We need the plate that carries a coating die's height adjustment on its lift; 60 a year.

Datum: the lift slide's front face, its lower edge and its middle. x runs forward. The slide is 78 wide, with M5 threads at y = ±31, z = 17 and 51.

Two miniature rails, 9 wide and 55 long, stand upright at y = ±59 with their middles at z = -14. They have M3 screws 20 apart. Their blocks are 20 wide and rise 10 from the rail's foot. A cross slide joins the blocks; its back runs at x = 29.5 and moves 5 up and down.

Two springs, 12 across, stand at x = 21, y = ±32, on a floor at z = -39. They push up two lugs, 18 wide, that reach back from the cross slide to x = 14.5 and move between z = -22 and -2. Each spring presses with up to 86 N.

Two micrometer holders sit on top at z = 14, y = ±84, each on M4 screws at x = 7 and 21.

The rails and holders spread wide and low, while the slide is narrow and higher up. That gives an inverted T: wings 190 wide and 56 high, and a neck 90 wide that brings the height to 106.

Thickness follows from the cross slide. A front face at x = 29 clears it by 0.5. The rails then sit in grooves 9.5 deep, 23 wide for their 20 mm blocks.

Springs and lugs work in two pockets, 22 wide, 39 high and 16 deep. That leaves 1.5 behind the lugs and 13 of metal at the back. Each pocket's lower end is the spring's floor.

The forces are small; 19.5 mm remains behind the rails, so the wings hardly bend. Counterbores 7.5 deep sink the M5 heads.

I mill it from 6061 plate, because rail seats, pockets and counterbores all open to the front. It is then anodised with the fitting faces masked.

The model, in CadQuery:

```python
"""Head bracket. An inverted T on the lift slide; the trim rails and springs lie sunk in its front.

The origin lies on the slide's face, in the middle of the bracket's lower edge: 42 under the slide's lower edge, from which the brief counts z.
CROSS_BASE, BRACKET_BASE and SPRING_SEAT are heights over the machine's deck; SLIDE_Z counts from CROSS_BASE.
"""

import cadquery as cq


def both(*sizes):
    """Each size to either side of the middle."""
    return sorted(side * size for size in sizes for side in (-1, 1))


def row(pitch, count, middle=0):
    """Evenly spaced places about a middle."""
    return [middle + pitch * (k - (count - 1) / 2) for k in range(count)]


def grid(xs, ys):
    """Every point that these coordinates give."""
    return [(x, y) for x in xs for y in ys]


PITCH = {3: 0.5, 4: 0.7, 5: 0.8, 6: 1, 8: 1.25}
CLEARANCE = {3: 3.4, 4: 4.5, 5: 5.5, 6: 6.6, 8: 9}
COUNTERBORE = {3: 6.5, 4: 8, 5: 9.5, 6: 11}
RAIL = {"mini 9": (9, 6.5, 7.4, 20, 3, 3.5), "mini 15": (15, 10, 12.6, 40, 3, 4.5), "15": (15, 15, 11, 60, 4, 5.3)}
CROSS_BASE = 170
SLIDE_Z = 125
SLIDE_SCREWS = both(31), (-23, 11)  # from the slide's middle
HEAD_W, BRACKET_T, BRACKET_BASE, BRACKET_WING, BRACKET_H, BRACKET_NECK = 190, 29, 213, 56, 106, 90
BRACKET_R = 6  # between its neck and wings
TRIM_Y = both(59)
TRIM_GROOVE = (9.5, 23)
TRIM_RAIL_L = 55
SPRING_Y = both(32)
SPRING_SEAT = 216
SPRING_POCKET = (16, 22, 39, 4.5)
MIKE_Y = 84
MIKE_SCREW_X = (7, 21)


def tap(face, points, m, engaged):
    """Blind tapped holes for screws that go in so far: the thread runs on 1.5 pitches, the drill 2 more."""
    core, thread = (m - PITCH[m]) / 2, engaged + 1.5 * PITCH[m]
    deep = thread + 2 * PITCH[m]
    tool = (
        cq.Workplane("XZ")
        .polyline([(0, 0), (m / 2, 0), (m / 2, -thread), (core, -thread), (core, -deep), (0, -deep - 0.6 * core)])
        .close()
        .revolve(360, (0, 0), (0, 1))
        .val()
    )
    return face.pushPoints(points).eachpoint(lambda place: tool.moved(place), True)


def rail_holes(size, length, middle=0):
    pitch = RAIL[size][3]
    return row(pitch, (length - 12) // pitch + 1, middle)


deep, wide, high, corner = SPRING_POCKET
floor = BRACKET_T - TRIM_GROOVE[0]

neck = cq.Workplane("XY").box(BRACKET_T, BRACKET_NECK, BRACKET_H, centered=(False, True, False))
bracket = (
    cq.Workplane("XY")
    .box(BRACKET_T, HEAD_W, BRACKET_WING, centered=(False, True, False))
    .union(neck)
    .edges("|X")
    .edges(
        cq.selectors.BoxSelector(
            (0, -BRACKET_NECK / 2 - 1, BRACKET_WING - 1),
            (BRACKET_T, BRACKET_NECK / 2 + 1, BRACKET_WING + 1),
        )
    )
    .fillet(BRACKET_R)
)

grooves = (
    cq.Workplane("XY")
    .pushPoints([(floor, y) for y in TRIM_Y])
    .box(*TRIM_GROOVE, BRACKET_H, centered=(False, True, False))
)
pockets = (
    cq.Workplane("YZ", origin=(BRACKET_T - deep, 0, 0))
    .pushPoints(grid(SPRING_Y, [SPRING_SEAT - BRACKET_BASE + high / 2]))
    .rect(wide, high)
    .extrude(deep)
    .edges("|X")
    .fillet(corner)
)
bracket = bracket.cut(grooves).cut(pockets)

rail_taps = tap(
    cq.Workplane("YZ", origin=(floor, 0, 0)),
    grid(TRIM_Y, rail_holes("mini 9", TRIM_RAIL_L, BRACKET_WING / 2)),
    3,
    5,
)
mike_taps = tap(
    cq.Workplane("XY", origin=(0, 0, BRACKET_WING)),
    grid(MIKE_SCREW_X, both(MIKE_Y)),
    4,
    8.5,
)
bracket = bracket.cut(rail_taps).cut(mike_taps)

slide_middle = (BRACKET_T, 0, CROSS_BASE + SLIDE_Z - BRACKET_BASE)
result = (
    bracket.copyWorkplane(cq.Workplane("YZ", origin=slide_middle))
    .pushPoints(grid(*SLIDE_SCREWS))
    .cboreHole(CLEARANCE[5], COUNTERBORE[5], 7.5)
)
```
